Bare steel would scratch a lamp's white paint and dig into plasterboard, so the end of each spring clip needs a soft shoe. It goes on a flat steel tongue 15 mm wide and 0.6 mm thick, straight for 11.5 mm from its end, with a barb 4 mm from the end on each edge, formed by a notch 0.6 mm deep and 2.5 mm long. The shoe presses on the back of the board with about 3 N for years, is pushed on by hand without glue and must not pull off when the clip is dragged through the hole; 40,000 a year.

Soft, grippy and cheap in this number means a moulded thermoplastic elastomer (TPE).

The shoe is a sleeve 11 mm long with a closed end 1.5 mm thick, which covers the steel's edge. Its pocket is an oval of 14.5 x 1.3 mm and 9.5 mm deep. The tongue is 0.5 mm wider, so it stretches the oval flat and the rubber settles behind the barbs. No glue is needed.

Outside, the shoe is 18 mm wide. It swells from about 2.5 mm at the mouth to 3.3 mm near the closed end, which puts most rubber where it meets board and paint. The wall at the mouth is about 0.6 mm on the flat sides. The outer edges are rounded. The pocket is open at one end only, so a simple blade core forms it and draws straight out.

The model, in OpenSCAD:

```openscad
// Clip tip.

$fn = 96;

TONGUE_W = 15;
TIP_W = 18;
TIP_T = 3.3;
TIP_L = 11;
TIP_FLARE = 6;
TIP_DEPTH = 9.5;

CORNER_R = 1;
FLARE_TAPER = 3.5;
SLEEVE_TAPER = 0.5;
END_FILLET = 0.7;
MOUTH_FILLET = 0.3;
POCKET_T = 1.3;

eps = 0.01;

inset = TIP_FLARE * tan(FLARE_TAPER);
z_end = TIP_DEPTH - TIP_L;
z_neck = z_end + TIP_FLARE;
neck_r = CORNER_R - inset;
mouth_r = neck_r - (TIP_L - TIP_FLARE) * tan(SLEEVE_TAPER);

function arc(center, r, from, to, steps = 24) = [
    for (i = [0 : steps])
        let (a = from + (to - from) * i / steps)
            center + r * [cos(a), sin(a)]
];

// hull of four turned corner posts, profile given as [radius, z]
module corner_posts(profile) {
    hull()
        for (x = [-1, 1], y = [-1, 1])
            translate([x * (TIP_T / 2 - CORNER_R), y * (TIP_W / 2 - CORNER_R), 0])
                rotate_extrude()
                    polygon(profile);
}

// the sleeve swells toward its end
module flare() {
    center = [
        CORNER_R - END_FILLET * tan(45 + FLARE_TAPER / 2),
        z_end + END_FILLET
    ];
    corner_posts(concat(
        [[0, z_end]],
        arc(center, END_FILLET, -90, FLARE_TAPER),
        [[neck_r, z_neck], [0, z_neck]]
    ));
}

module sleeve() {
    center = [
        mouth_r - MOUTH_FILLET * tan(45 - SLEEVE_TAPER / 2),
        TIP_DEPTH - MOUTH_FILLET
    ];
    corner_posts(concat(
        [[0, z_neck - eps], [neck_r, z_neck - eps], [neck_r, z_neck]],
        arc(center, MOUTH_FILLET, SLEEVE_TAPER, 90),
        [[0, TIP_DEPTH]]
    ));
}

module tip() {
    union() {
        flare();
        sleeve();
    }
}

// the oval pocket is stretched over the tongue
module pocket() {
    linear_extrude(TIP_DEPTH + eps)
        hull()
            for (y = [-1, 1])
                translate([0, y * (TONGUE_W - 0.5 - POCKET_T) / 2])
                    circle(d = POCKET_T);
}

difference() {
    tip();
    pocket();
}
```
